- Closes the open end of a base rail that lies in soil, and keeps earth and small animals out.
- The rail is rectangular steel tube, 60 mm wide, 40 mm high, with a 2 mm wall, sawn square. Datum: the centre of its end.
- Rain and condensation that get into the rail must run out by themselves, down to the level of its inner floor.
- No mechanical load beyond the soil's pressure.
- Permanently damp; painted together with the rail.
- 48 a year.

Closing the end and draining it pull against each other, so the cap is a plain plate with a notch at the bottom. A hole higher up would leave a puddle standing on the floor.

The plate is 59 x 39 mm, 0.5 mm inside the tube's outline on every side, which leaves a small step for the weld. It is 2 mm mild steel, the same thickness as the tube's wall, so both edges melt alike.

The notch is 12 mm wide and 6 mm deep. The tube's inner floor lies 2 mm above its underside and the notch's top 6.5 mm above it, so 4.5 mm stays open over the floor. That passes water and silt but not much soil. The laser cuts outline and notch in one pass, and the corners are rounded by 2 mm.

The model, in FreeCAD:

```python
"""Rail cap. Its notch drains the rail down to the floor."""

import FreeCAD as App
import Part
from FreeCAD import Vector

DRAIN = 12
BASE_TUBE_W, BASE_TUBE_H = 60, 40
SHELF = 2


def mirrored(half):
    """An outline from its right half, listed from the bottom up."""
    return [*half, *[(-x, y) for x, y in half[::-1]]]


def flat(outline, thickness, corner):
    """A laser-cut plate."""
    points = [Vector(x, y, 0) for x, y in outline]
    face = Part.Face(Part.makePolygon(points + points[:1]))
    plate = face.extrude(Vector(0, 0, thickness))
    upright = [e for e in plate.Edges if e.BoundBox.ZLength > thickness / 2]
    return plate.makeFillet(corner, upright)


x, y = (BASE_TUBE_W - 1) / 2, (BASE_TUBE_H - 1) / 2

result = flat(mirrored([(DRAIN / 2, DRAIN / 2 - y), (DRAIN / 2, -y), (x, -y), (x, y)]), thickness=SHELF, corner=2)
Part.show(result)
```
